- One half of a hollow column that carries a slewing jib with a robot arm; a half of the same fold closes it from behind. That one has two covered windows in its rear flat, 180 × 500 at z = 3620 and 180 × 580 at z = 540.
- Datum: the column's axis, z = 0 at the floor, front toward -y.
- Foot plate: top at z = 25. Top flange: underside at z = 3992, with a 610 opening.
- Two drives hang inside and reach 267 from the axis.
- At the top: 10 kN m of bending and 7.5 kN m of twist. The arm works 3.65 m out, and the column may add 0.5 mm there from either.
- On the front: a box 180 × 335 at z = 2800 and one 80 × 100 at z = 2200, the first with two cables from inside, of 7 and 8 mm, the second with one of 7 mm. Box screws are M5, 12 in from the edges.
- A way through at the foot, and one for two 14 mm cables near the top at +x.
- The shop handles lengths up to 4 m.
- 24 a year.

Stiffness decides. An octagon 670 mm across flats, of 15 mm plate, tilts about 0.1 mrad under 10 kN m and twists about as much under 7.5 kN m. Each gives some 0.4 mm at 3.65 m. The windows in the rear half add about a tenth, which still keeps each under 0.5 mm. The stresses are a few MPa. The same width leaves 320 mm from the axis to the inner faces, enough for the drives.

A round tube of this size would give the boxes no flat seat. The octagon does, and each half needs only four 45° bends, with a 25 mm inside radius. The halves meet in the middle of a flat, where a butt weld is easy to lay. At 3967 mm the shell stays inside the 4 m limit.

All openings are cut in the flat sheet: a notch 170 wide and 110 high at the foot, a 70 mm hole at z = 3835, and a 25 mm cable hole behind each box. M5 threads take the boxes.

The model, in build123d:

```python
"""Column front."""

import math
from build123d import *

SKIM = 2  # milled off the top flange once the column is welded and stress-relieved
LEAD_HOLE = 25
COLUMN_AF, COLUMN_T, COLUMN_R, COLUMN_TOP = 670, 15, 25, 4015
PLATE = 25  # foot plate, and top flange before it is faced
FLANGE_T = PLATE - SKIM  # faced flat to 0.1 after welding, for the slewing ring's deck
NOTCH_W, NOTCH_H, SIDE_HOLE_D, SIDE_HOLE_Y, SIDE_HOLE_Z = 170, 110, 70, -30, 3835
BOX_W = 180
BOX_H = 335
BOX_Z = 2800
SOCKET_BOX, SOCKET_BOX_Z = (80, 100, 50), 2200
ALONG_X = Plane.YZ  # sketch (y, z), depth x
CENTRE = ((0, 0),)
CUT = Mode.SUBTRACT


def polar(r, angle):
    return r * math.cos(math.radians(angle)), r * math.sin(math.radians(angle))


def grid(xs, ys):
    return [(x, y) for x in xs for y in ys]


def both(half):
    return -half, half


def corners(w, h):
    return grid(both(w / 2), both(h / 2))


def moved(points, x=0, y=0, angle=0):
    c, s = polar(1, angle)
    return [(x + c * p[0] - s * p[1], y + s * p[0] + c * p[1], *p[2:]) for p in points]


def rounds(x0, x1, y0, y1, r):
    """The corner circles of a rounded rectangle."""
    return [(x0 + r, y0 + r, r), (x1 - r, y0 + r, r), (x1 - r, y1 - r, r), (x0 + r, y1 - r, r)]


def box_bolts(w, h):
    return corners(w - 24, h - 24)


def outline(*points):
    """A face through the corners (x, y) or (x, y, radius)."""
    with BuildSketch() as face:
        Polygon(*[p[:2] for p in points], align=None)
        for x, y, r in (p for p in points if len(p) > 2):
            fillet(face.vertices().sort_by_distance((x, y, 0))[0], r)
    return face.sketch


def rect(x0, x1, y0, y1, r=0):
    return band(rounds(x0, x1, y0, y1, r)) if r else outline((x0, y0), (x1, y0), (x1, y1), (x0, y1))


def band(circles, grow=0):
    """The face inside a band stretched anticlockwise round the circles (x, y, r)."""
    pairs = zip(circles, circles[1:] + circles[:1])
    normals = [math.degrees(math.atan2(b[1] - a[1], b[0] - a[0]) - math.acos((a[2] - b[2]) / math.dist(a[:2], b[:2]))) for a, b in pairs]
    arcs = []
    for k, (x, y, r) in enumerate(circles):
        turn = (normals[k] - normals[k - 1]) % 360
        arcs.append(moved([polar(r + grow, normals[k - 1] + turn * f) for f in (0, 0.5, 1)], x, y))
    with BuildSketch() as face:
        with BuildLine():
            for k, arc in enumerate(arcs):
                Line(arcs[k - 1][2], arc[0])
                ThreePointArc(*arc)
        make_face()
    return face.sketch


def folded(path, t, r):
    """The section of sheet t thick, bent to the inside radius r along a middle line."""
    ways = [(Vector(b) - Vector(a)).normalized() for a, b in zip(path, path[1:])]
    sides = {1: [], -1: []}
    for p, a, b in zip(path, ways[:1] + ways, ways + ways[-1:]):
        mitre, turn = Vector(-a.Y - b.Y, a.X + b.X) * (t / 2 / (1 + a.dot(b))), a.cross(b).Z
        for s, side in sides.items():
            side.append((p[0] + s * mitre.X, p[1] + s * mitre.Y) + ((r if s * turn > 0 else r + t,) if abs(turn) > 1e-9 else ()))
    return outline(*sides[-1], *sides[1][::-1])


def slab(face, a, b, on=Plane.XY, mode=Mode.ADD):
    extrude(on.offset(a) * face, amount=b - a, dir=on.z_dir, mode=mode)


def rod(d, a, b, points=CENTRE, on=Plane.XY, mode=Mode.ADD):
    with Locations(*[Location(on) * Pos(x, y, (a + b) / 2) for x, y in points]):
        Cylinder(d / 2, abs(b - a), mode=mode)


def holes(d, a, b, points=CENTRE, on=Plane.XY):
    rod(d, a, b, points, on, CUT)


COLUMN_MID = (COLUMN_AF - COLUMN_T) / 2
COLUMN_PATH = [polar(COLUMN_MID, -135), *(polar(COLUMN_MID / math.cos(math.pi / 8), -112.5 + 45 * k) for k in range(4)), polar(COLUMN_MID, 45)]
COLUMN_FOLD = (COLUMN_PATH, COLUMN_T, COLUMN_R)
COLUMN_WALL = (COLUMN_MID - COLUMN_T, COLUMN_AF)
COLUMN_BOX_BOLTS = moved(box_bolts(BOX_W, BOX_H), y=BOX_Z) + moved(box_bolts(*SOCKET_BOX[:2]), y=SOCKET_BOX_Z)


def column_half():
    slab(folded(*COLUMN_FOLD), PLATE, COLUMN_TOP - FLANGE_T)
    slab(rect(*both(NOTCH_W / 2), -PLATE, PLATE + NOTCH_H, 15), *COLUMN_WALL, Plane.XZ, CUT)
    holes(SIDE_HOLE_D, *COLUMN_WALL, [(SIDE_HOLE_Y, SIDE_HOLE_Z)], ALONG_X)


with BuildPart() as half:
    column_half()
    holes(5, *COLUMN_WALL, COLUMN_BOX_BOLTS, Plane.XZ)
    holes(LEAD_HOLE, *COLUMN_WALL, grid((0,), (BOX_Z, SOCKET_BOX_Z)), Plane.XZ)

result = half.part
```
